A wire feeder of about 5 kg rides on top of a welding robot's elbow. One part must carry it from a pad on the elbow's side. Datum: the pad's centre.

- Pad: upright; four M6 threads, 110 mm apart lengthwise and 24 mm in height.
- Feeder: a flat underside that falls 8° toward the pad's side. Four M4 threads, 110 mm apart lengthwise, in two rows: 24 mm inboard and 72 mm up, and 80 mm inboard and 80 mm up.
- The elbow rises to 62 mm above the datum at its middle, 80 mm inboard.
- Someone may push the feeder sideways with 200 N, 267 mm above the datum.
- The robot accelerates hard in all directions.
- 300 a year, in a welding shop.

Two flat faces at an angle call for one bent plate. The upright leg lies on the pad, the upper leg reaches over the elbow, and the angle between them is 98°, so the feeder's slope comes from the single bend.

The push sets the thickness. At the upper row of pad screws the lever is 267 − 12 = 255 mm, so the moment is 51 N m. A leg 140 mm wide and 5 mm thick, less two 6.6 mm holes, has a modulus of 127 × 25/6 = 528 mm³, and the stress is 97 MPa. S235 yields at 235, which leaves room for the arm's acceleration.

The plate is laser-cut and bent, its holes are drilled in a jig, and it is powder coated. The upper leg ends about 16 mm past the inner row of screws and passes above the elbow's top without touching it.

The model, in FreeCAD:

```python
"""Feeder bracket. The origin lies 80 mm inboard of the pad's centre; X runs lengthwise, Y outward to the pad's side, Z up."""

import math
import FreeCAD as App
import Part
from FreeCAD import Vector


def corners(w, h):
    return [(w / 2, h / 2), (-w / 2, h / 2), (-w / 2, -h / 2), (w / 2, -h / 2)]


CLEAR = {3: 3.4, 4: 4.5, 5: 5.5, 6: 6.6, 8: 9, 10: 11, 12: 13.5, 24: 26}
ELBOW_LEFT = 80
FEEDER_PAD_SCREWS = (110, 24)
FEEDER_AT = (101, -35, 86)
FEEDER_ROLL = -8
FEEDER_T = 2
FLOOR_NUTS = [(x, y) for x in (-46, -156) for y in (35, 92)]
FEEDER_ON_MOUNT = App.Placement(Vector(*FEEDER_AT), App.Rotation(Vector(1, 0, 0), FEEDER_ROLL))
HANGER_T, HANGER_W, HANGER_FOOT, HANGER_TIP = 5, 140, -22, -17
HANGER_TOP = FEEDER_ON_MOUNT * App.Placement(Vector(0, 0, -FEEDER_T / 2), App.Rotation())
HANGER_MIDDLE = HANGER_TOP.multVec(Vector(0, 0, -HANGER_T / 2))
HANGER_PATH = [Vector(0, ELBOW_LEFT + HANGER_T / 2, HANGER_FOOT)] + [
    Vector(0, y, HANGER_MIDDLE.z + (y - HANGER_MIDDLE.y) * math.tan(math.radians(FEEDER_ROLL)))
    for y in (ELBOW_LEFT + HANGER_T / 2, HANGER_TIP)
]
ELBOW_FACE = App.Placement(Vector(0, ELBOW_LEFT + HANGER_T, 0), App.Rotation(Vector(1, 0, 0), -90))


def rods(d, start, end, on, spots):
    """Cylinders along the z axis of a plane."""
    way = on.Rotation.multVec(Vector(0, 0, 1))
    return [Part.makeCylinder(d / 2, end - start, on.multVec(Vector(x, y, start)), way) for x, y in spots]


def sheet_sides(points, t):
    """The two sides of a sheet that is folded along a centre line, with an inner radius of t."""
    ways = [(b - a).normalize() for a, b in zip(points, points[1:])]
    sides = ([], [])
    for point, before, after in zip(points, [ways[0], *ways], [*ways, ways[-1]]):
        mitre = Vector(1, 0, 0).cross(before + after) * (t / 2 / (1 + before.dot(after)))
        turn = before.cross(after).x
        for side, sign in zip(sides, (1, -1)):
            radius = 0 if abs(turn) < 1e-6 else t if turn * sign > 0 else 2 * t
            side.append((point + mitre * sign, radius))
    return sides


def folded(path, t, start, end):
    left, right = sheet_sides(path, t)
    outline = right + left[::-1]
    points = [p + Vector(start, 0, 0) for p, radius in outline]
    sheet = Part.Face(Part.makePolygon(points + points[:1])).extrude(Vector(end - start, 0, 0))
    for p, radius in outline:
        if radius:
            middle = p + Vector((start + end) / 2, 0, 0)
            edge = min(sheet.Edges, key=lambda e: e.CenterOfMass.distanceToPoint(middle))
            sheet = sheet.makeFillet(radius, [edge])
    return sheet


part = folded(HANGER_PATH, HANGER_T, -HANGER_W / 2, HANGER_W / 2)

# elbow screws
holes = rods(CLEAR[6], -HANGER_T, 0, ELBOW_FACE, corners(*FEEDER_PAD_SCREWS))
# feeder screws
holes += rods(5, -HANGER_T, 0, HANGER_TOP, FLOOR_NUTS)

for hole in holes:
    part = part.cut(hole)

result = part.removeSplitter()
Part.show(result)
```
